The nose leg of a drone turns in two bearing blocks, one above the other, bolted to the back of a 6 mm plywood frame. Datum is the leg's axis, 16 mm behind the frame. The leg is a nickel-plated steel tube of 18.9 mm that turns 30° each way. The block centres are 68 mm apart. Each is held by two M4 × 45 screws that run fore and aft, 16 mm either side of the axis, with a 0.8 mm washer and a 4.8 mm lock nut. A hard landing presses the tube against the lower block with 970 N sideways, while a sleeve 22.2 mm across pushes up on its underside with 355 N. Grit and wet grass reach it, and nobody greases it. Two in each aircraft make 40 a year.

A slow, dirty, ungreased bearing suits acetal, which slides on nickel-plated steel and doesn't swell much in the wet. Each block is milled from plate and drilled.

The block is 15 mm high. On an 18.9 mm tube, 970 N then presses with 3.4 MPa, which is modest for acetal that turns slowly. The sleeve's end pushes with a similar 3.4 MPa on its 104 mm² ring.

The bore is 19 mm, so the tube has 0.1 mm of play. Over 68 mm between blocks that keeps the steering free of noticeable rock.

At 32 mm deep, the block sets its bore 16 mm from the frame. Washer, frame, block and nut add up to 43.6 mm, so a 45 mm screw fills the nut. The width of 46 mm leaves over 4 mm of acetal on both sides of each 4.5 mm screw hole.

CAD program (CadQuery, mm):

```python
"""Steering block."""

import cadquery as cq

CLEAR = {2.2: 2.5, 2.5: 2.9, 2.9: 3.3, 3: 3.4, 4: 4.5, 5: 5.5, 6: 6.6, 8: 8.2}  # clearance holes
NOSE_BLOCK = (32, 46, 15)
NOSE_BOLT_Y = 16
STRUT_BORE = 19
SIDES = (1, -1)

result = (
    cq.Workplane("XY")
    .box(*NOSE_BLOCK)
    .edges("|Z")
    .fillet(2)
    .faces(">Z")
    .workplane(centerOption="CenterOfMass")
    .hole(STRUT_BORE)
    .faces(">X")
    .workplane(centerOption="CenterOfMass")
    .pushPoints([(side * NOSE_BOLT_Y, 0) for side in SIDES])
    .hole(CLEAR[4])
)
```
